This piece closes the front of a drone's hull and houses the pilot's camera. Heights are from the hull's underside, and distances forward from its front face.

- The hull's front is 132 mm wide and 78 mm high. The nose may reach 45 mm ahead of it.
- Camera: axis on the centreline at height 54, looking straight ahead. Its flange seats 20 mm forward and has M3 clearance holes 14 mm either side. Its barrel is 14 mm across and 16 long.
- A glass window, 17 x 1 mm, protects the barrel.
- Two bracket posts carry the nose, 25 mm either side and 12 mm forward. Their tops slope at 14° and lie at height 31. Around them the bracket has a flat top at height 27, which reaches 30 mm either side and back to the hull's face.
- The removable canopy laps in from behind with a tongue, which ends 21 mm forward.
- A rim on the hull's top begins 8 mm behind the front face. The nose's roof runs back over it to the canopy's edge, 16 mm behind that face, and squeezes a foam seal to 2 mm.
- Rain and spray; any water that enters must leave.
- 120 a year, in the canopy's red.

Facets, a camera seat and an undercut roof in one piece would need a costly tool for 120 a year, so it is printed in PA12 and painted.

The face leans by about 11°, but the camera looks straight ahead. A raised pad therefore squares the window to the barrel, with a 17.2 mm seat for the glass. Behind it the face thickens into a block, drilled 14.4 mm for the barrel, whose rear is the flange's seat. Two 2.3 mm pilot holes there take tapping screws.

Face and cheeks are 4 mm thick, since panels are sunk 2 mm into the cheeks. Roof and sill are 2 mm. The sill slopes to match the posts, and two bosses over them take screws from above. The roof is cut away for the canopy's tongue with 0.4 mm all round, so those screws are reached once the canopy is off. The sill falls towards the hull, and two notches, each 6 mm wide and cut 5 mm into its rear edge, let water run down the hull's face. A 2 mm hole might not drain: surface tension across it can hold back 4 × 0.072 / (1000 × 9.81 × 0.002) = 0.015 m, or 15 mm, of water. The notches lie 40 mm either side, since in the middle the bracket's flat top, 1 mm below the sill's rear edge, would dam the water.

The model, in FreeCAD:

```python
"""Nose. Forward is -y; the hull's underside lies at z = 425 and its front face at y = -196."""

import math
import FreeCAD as App
import Part
from FreeCAD import Vector

ARMS = 6
ARM_Z = 450
DIHEDRAL = 5
CLEAR = {2.5: 2.9, 3: 3.4, 4: 4.5, 5: 5.5}  # clearance holes
PILOT = 2.3  # for 2.9 tapping screws
HULL_X, HULL_Y, HULL_END_X, HULL_FRONT, HULL_REAR = 129, 102, 66, -196, 194
HULL_TOP = 503
HULL_CORNER = 16
CORNER_STUB = [(155, 45, 36, -36, 13), (205, 31, 28, -28, 14)]
WEEP_X, WEEP_W, WEEP_DEEP = 40, 6, 5  # notches in the sill's rear edge, clear of the bracket
CANOPY_TOP = 555
CANOPY_WALL = 2
CANOPY_BLEND = 18
SEAM = 0.4
SHOULDER, NOTCH, BROW = (76, -132, 554), (108, -127, 521), (42, -233, 508)
NOSE_Y = -235
NOSE_LOW = 453
NOSE_BLEND = 4
EDGE = [(41, NOSE_Y), (70, -197), (75, -188), (109, -127)]  # in plan
NOSE_SEAM, TONGUE_Y, TONGUE_R = -180, -217, 6
CAMERA_Z = 479
CAMERA_SEAT = -216
CAMERA_EARS = 14
NOSE_SCREWS = [(-25, -208), (25, -208)]
NOSE_SEAT = 461
X, Y, Z = Vector(1, 0, 0), Vector(0, 1, 0), Vector(0, 0, 1)


def arm_frame(k):
    return App.Placement(Vector(0, 0, ARM_Z), App.Rotation(Z, 360 / ARMS * k) * App.Rotation(Y, -DIHEDRAL))


def both_sides(half):
    """A closed outline from its right half."""
    return [*half, *[(-x, y) for x, y in reversed(half)]]


def outline(points, inset=0, radius=0):
    """A face from its corners, counterclockwise; radius is one number, or a list with one for each corner."""
    points = [Vector(x, y, 0) for x, y in points]
    radii = radius if isinstance(radius, list) else [radius] * len(points)
    corners = []
    for before, p, after, r in zip(points[-1:] + points[:-1], points, points[1:] + points[:1], radii):
        u, v = (p - before).normalize(), (after - p).normalize()
        corner = p + Z.cross(u + v) * (inset / (1 + u.dot(v)))
        half_turn = math.atan(u.cross(v).Length / (1 + u.dot(v)))
        reach = r * math.tan(half_turn)
        middle = corner + (v - u).normalize() * (r / math.cos(half_turn) - r)
        corners.append((corner - u * reach, middle, corner + v * reach, r))
    edges = []
    for (start, middle, end, r), following in zip(corners, corners[1:] + corners[:1]):
        if r:
            edges.append(Part.Arc(start, middle, end).toShape())
        edges.append(Part.LineSegment(end, following[0]).toShape())
    return Part.Face(Part.Wire(edges))


def prism(face, z0, z1, plane=App.Placement()):
    solid = face.translated(Vector(0, 0, z0)).extrude(Vector(0, 0, z1 - z0))
    return solid.transformed(plane.toMatrix())


def prism_y(face, y0, y1):
    """A face in x and z, run from y0 to y1."""
    return prism(face, -max(y0, y1), -min(y0, y1), App.Placement(Vector(0, 0, 0), App.Rotation(X, 90)))


def rod(start, way, d, length):
    return Part.makeCylinder(d / 2, length, start, way)


def block(x0, x1, y0, y1, z0, z1):
    return Part.makeBox(x1 - x0, y1 - y0, z1 - z0, Vector(x0, y0, z0))


def beyond(point, normal):
    """A large block on the side of a plane that its normal points to."""
    frame = App.Placement(point, App.Rotation(Z, normal))
    return Part.makeBox(800, 800, 400, Vector(-400, -400, 0)).transformed(frame.toMatrix())


def at_z(points, z):
    return [Vector(x, y, z) for x, y in points]


def rounded(x0, x1, y0, y1, r):
    return outline([(x0, y0), (x1, y0), (x1, y1), (x0, y1)], radius=r)


HULL_PLAN = both_sides([(HULL_END_X, HULL_FRONT), (HULL_X, -HULL_Y), (HULL_X, HULL_Y), (HULL_END_X, HULL_REAR)])


def stub_section(s, half, top, bottom, r):
    """A rounded rectangle."""
    edges, corners = [], [(half - r, bottom + r), (half - r, top - r), (r - half, top - r), (r - half, bottom + r)]

    def at(c, a):
        y, z = c[0] + r * math.cos(math.radians(a)), c[1] + r * math.sin(math.radians(a))
        return Vector(s + z * math.tan(math.radians(DIHEDRAL)), y, z)  # so that the flanks leave the mould

    for k in range(4):
        c, n, a = corners[k], corners[(k + 1) % 4], 90 * k
        edges.append(Part.LineSegment(at(c, a), at(n, a)).toShape())
        edges.append(Part.Arc(at(n, a), at(n, a + 45), at(n, a + 90)).toShape())
    return Part.Wire(edges)


def stub_root(k):
    """The root of a corner stub, which reaches into the nose's cheek."""
    loft = Part.makeLoft([stub_section(*row) for row in CORNER_STUB], True, True)
    return loft.transformed(arm_frame(k).toMatrix())


def roof(inset=0):
    """All that lies under the canopy's skin at the nose, run on beyond its edge."""
    bonnet = [Vector(-200, -262, 489), Vector(-200, -185, 535), Vector(-200, -132, CANOPY_TOP)]
    centre = Part.Circle(*bonnet).Center
    a, b, c = [p + (centre - p).normalize() * inset for p in bonnet]
    rest = Part.makePolygon([c, Vector(-200, c.y, 420), Vector(-200, a.y, 420), a])
    solid = Part.Face(Part.Wire([Part.Arc(a, b, c).toShape()] + rest.Edges)).extrude(Vector(400, 0, 0))
    for side in (1, -1):
        p, q, r = [Vector(side * v[0], v[1], v[2]) for v in (SHOULDER, NOTCH, BROW)]
        normal = (q - p).cross(r - p).normalize()
        normal = normal * math.copysign(1, normal.z)
        solid = solid.cut(beyond(p - normal * inset, normal))
    ridges = [e for e in solid.Edges if e.BoundBox.YLength > 100 and e.CenterOfMass.z > 480]
    return solid.makeFillet(CANOPY_BLEND - inset, ridges)


def canopy_walls(inset=0):
    """The upright faces of the nose, and behind them the line of the canopy's edge."""
    chin = Vector(0, -1, -0.2).normalize()
    walls = prism(outline(both_sides(EDGE), inset, 6 - inset), 440, 570)
    return walls.cut(beyond(Vector(0, NOSE_Y, 502) - chin * inset, chin))


def lid_zone(grow=0):
    radii = [TONGUE_R + grow, TONGUE_R - grow, 0, 0]
    plan = both_sides([(39, TONGUE_Y), (53, NOSE_SEAM), (140, NOSE_SEAM), (140, 0)])
    return prism(outline(plan, -grow, radii + radii[::-1]), 509, 570)


SILL_POINT, SILL_WAY = Vector(0, HULL_FRONT, NOSE_LOW), Vector(0, -0.25, -1).normalize()

room = canopy_walls(4).cut(beyond(SILL_POINT - SILL_WAY * CANOPY_WALL, SILL_WAY))
for p in at_z(NOSE_SCREWS, NOSE_SEAT):
    room = room.cut(rod(p, -Z, 9, 12))  # bosses
room = room.cut(block(-19, 19, NOSE_Y, CAMERA_SEAT, CAMERA_Z - 10, CAMERA_Z + 10))
behind = block(-140, 140, EDGE[2][1] - 0.5, 0, 440, 570)  # from the rim on, only the roof runs back
room = room.fuse(behind).removeSplitter().common(roof(CANOPY_WALL))

canopy_body = canopy_walls().common(roof())
blend_end = EDGE[2][1] - 1  # the roof is blended into the face and cheeks as far as the rim
part = canopy_body.common(block(-140, 140, NOSE_Y - 5, blend_end, 440, 570))
brow = [
    e for e in part.Edges
    if min(v.Z for v in e.Vertexes) > HULL_TOP
    and max(v.Z for v in e.Vertexes) <= BROW[2]
    and e.CenterOfMass.y < blend_end - 0.01
]
part = part.makeFillet(NOSE_BLEND, brow)
part = part.fuse(canopy_body.common(block(-140, 140, blend_end, NOSE_SEAM - SEAM, 440, 570))).removeSplitter()
part = part.cut(beyond(SILL_POINT, SILL_WAY))
part = part.cut(lid_zone(SEAM))
part = part.cut(room)
part = part.cut(prism(outline(HULL_PLAN, radius=HULL_CORNER), 440, HULL_TOP + 0.5))
for k in (4, 5):
    part = part.cut(stub_root(k))
part = part.fuse(prism_y(outline(both_sides([(17, CAMERA_Z - 15), (8, CAMERA_Z + 10)]), radius=4), NOSE_Y + 1.5, NOSE_Y + 10)).removeSplitter()

tools = [
    rod(Vector(0, NOSE_Y, CAMERA_Z), Y, 14.4, 20),
    rod(Vector(0, NOSE_Y, CAMERA_Z), Y, 17.2, 2.5),
]
tools += [rod(Vector(x, CAMERA_SEAT, CAMERA_Z), -Y, PILOT, 9) for x in (-CAMERA_EARS, CAMERA_EARS)]
tools += [rod(p, -Z, CLEAR[3], 12) for p in at_z(NOSE_SCREWS, NOSE_SEAT)]
tools += [block(x - WEEP_W / 2, x + WEEP_W / 2, HULL_FRONT - WEEP_DEEP, HULL_FRONT + 1, NOSE_LOW - 1, NOSE_LOW + 5) for x in (-WEEP_X, WEEP_X)]  # water runs down the hull's face
tools.append(prism_y(rounded(-29, 29, 493, 499, 2), NOSE_Y - 1, NOSE_Y + 2.6))
for side in (1, -1):  # the sunk cheeks, each with its raised triangle
    a, b = [Vector(side * x, y, 0) for x, y in EDGE[:2]]
    along = (b - a).normalize()
    cheek = App.Placement(a, App.Rotation(along, Z, along.cross(Z)))
    panel = prism(outline([(13, 467), (41, 460), (35, 497), (7, 499)], radius=3), -2, 2, cheek)
    triangle = prism(outline([(19, 473), (30, 493), (11, 494)], radius=1.5), -3, 3, cheek)
    tools.append(panel.cut(triangle))
    tools.append(prism(rounded(16, 24, 487, 489.4, 1), -1, 1, cheek))
for tool in tools:
    part = part.cut(tool)

result = part.removeSplitter()
Part.show(result)
```
